- A planet gear that serves both fast stages of an air motor's gearbox, three to a stage.
- It meshes with a sun of 18 teeth and a fixed ring of 60, both module 0.6 at 20° and unshifted; the centre distance to the sun is 11.7 mm.
- It turns on a drawn cup needle bearing, 4 x 8 x 8 mm, whose thin cup takes its roundness from the gear.
- Between the faces beside it there is 8.1 mm of room.
- Worst load: 340 N on the bearing at stall, half from each mesh, in both directions.
- Up to 10,200 rpm on its pin in the faster stage.
- Runs in grease.
- 1,800 a year.

Sun and ring leave one tooth count: (60 - 18) / 2 = 21. The gear is 13.8 mm over its tips.

The width follows the bearing. At 8 mm it covers the whole cup and keeps 0.1 mm of side play. At stall each mesh pushes with 170 N, roughly 120 MPa at the tooth root, and the root bends both ways because sun and ring load opposite flanks. Case-hardened 16MnCr5 carries that easily.

The gear is turned, hobbed and hardened, then ground in the bore and on both faces. Grinding last matters, since the cup copies the bore. At 7.98 mm the bore presses the cup in with 0.02 mm, and 1.56 mm of rim remains under the teeth to keep it round.

The teeth are thinned by 0.04 mm for backlash, and edges are broken by 0.3 mm.

CAD program (CadQuery, mm):

```python
"""First planet. Serves stages 1 and 2."""

import math
import cadquery as cq

EDGE = 0.3  # broken edges, small lead-ins
PRESS = 0.02
PRESSURE_ANGLE, BACKLASH = 20, 0.04
HK0408 = dict(bore=4, d=8, width=8, needles=8)  # drawn cup needle bearings, on h6 pins as their raceway
HK0709 = dict(bore=7, d=11, width=9, needles=13)
FAST = dict(module=0.6, sun=18, planet=21, ring=60, planets=3, ring_bore=35.1, bearing=HK0408, carrier_d=34, spline_d=11.2, spline_bore=9.6)  # stages 1 and 2: 4.33 : 1 each
SLOW = dict(module=0.8, sun=19, planet=21, ring=61, planets=4, ring_bore=47.5, bearing=HK0709, carrier_d=46.5, spline_d=15.6, spline_bore=13.6)  # stages 3 and 4: 4.21 : 1 each
GEARS = {1: FAST, 2: FAST, 3: SLOW, 4: SLOW}
ROWS = {1: 1, 2: 1, 3: 1, 4: 3}  # needle bearings side by side in a planet
FACE = {stage: ROWS[stage] * g["bearing"]["width"] for stage, g in GEARS.items()}


def section(outline):
    """Half section of a turned piece."""
    return cq.Workplane("XZ").polyline([(d / 2, z) for d, z in outline]).close()


def land(d, start, end, front=0.0, rear=0.0):
    """A diameter from start to end with a chamfer at either end; a bore's chamfers are negative."""
    return ([(d - 2 * front, start), (d, start + abs(front))] if front else [(d, start)]) + ([(d, end - abs(rear)), (d - 2 * rear, end)] if rear else [(d, end)])


def ring(outside, bore, length, edge=EDGE):
    return land(outside, 0, length, edge, edge) + land(bore, 0, length, -edge, -edge)[::-1]


def polar(r, degrees):
    return r * math.cos(math.radians(degrees)), r * math.sin(math.radians(degrees))


def tip_diameter(module, teeth):
    return module * (teeth + 2)


def half_tooth(module, teeth, r, thinner):
    """Half the angle that an involute tooth takes at radius r."""
    alpha, pitch_r = math.radians(PRESSURE_ANGLE), module * teeth / 2
    roll = math.acos(min(pitch_r * math.cos(alpha) / r, 1))
    thickness = module * math.pi / 2 - thinner
    return math.degrees(thickness / (2 * pitch_r) + math.tan(alpha) - alpha - math.tan(roll) + roll)


def tooth_gaps(module, teeth, length):
    """The gaps of a spur gear with a tooth on +x."""
    root = module * (teeth / 2 - 1.25)
    base = module * teeth / 2 * math.cos(math.radians(PRESSURE_ANGLE))
    foot, top = root + 0.25 * module, tip_diameter(module, teeth) / 2 + 0.15
    start = max(base, foot)
    side = lambda r, way: polar(r, way * (180 / teeth - half_tooth(module, teeth, r, BACKLASH)))
    left, right = ([side(start + (top - start) * (k / 5) ** 1.5, way) for k in range(6)] for way in (1, -1))

    gap = cq.Workplane("XY").moveTo(*side(foot, 1))
    if foot < start:
        gap = gap.lineTo(*left[0])
    gap = gap.spline(left[1:], includeCurrent=True).lineTo(*right[-1]).spline(right[-2::-1], includeCurrent=True)
    if foot < start:
        gap = gap.lineTo(*side(foot, -1))
    gap = gap.threePointArc((root, 0), side(foot, 1)).close().extrude(length).val()

    return cq.Workplane("XY").polarArray(0, 180 / teeth, 360, teeth).eachpoint(lambda loc: gap.moved(loc))


def planet_sizes(stage):
    g = GEARS[stage]
    return tip_diameter(g["module"], g["planet"]), g["bearing"]["d"] - PRESS, FACE[stage]


stage = 1

g = GEARS[stage]
gear = section(ring(*planet_sizes(stage))).revolve(360, (0, 0, 0), (0, 1, 0))
gear = gear.cut(tooth_gaps(g["module"], g["planet"], FACE[stage]))

result = gear
```
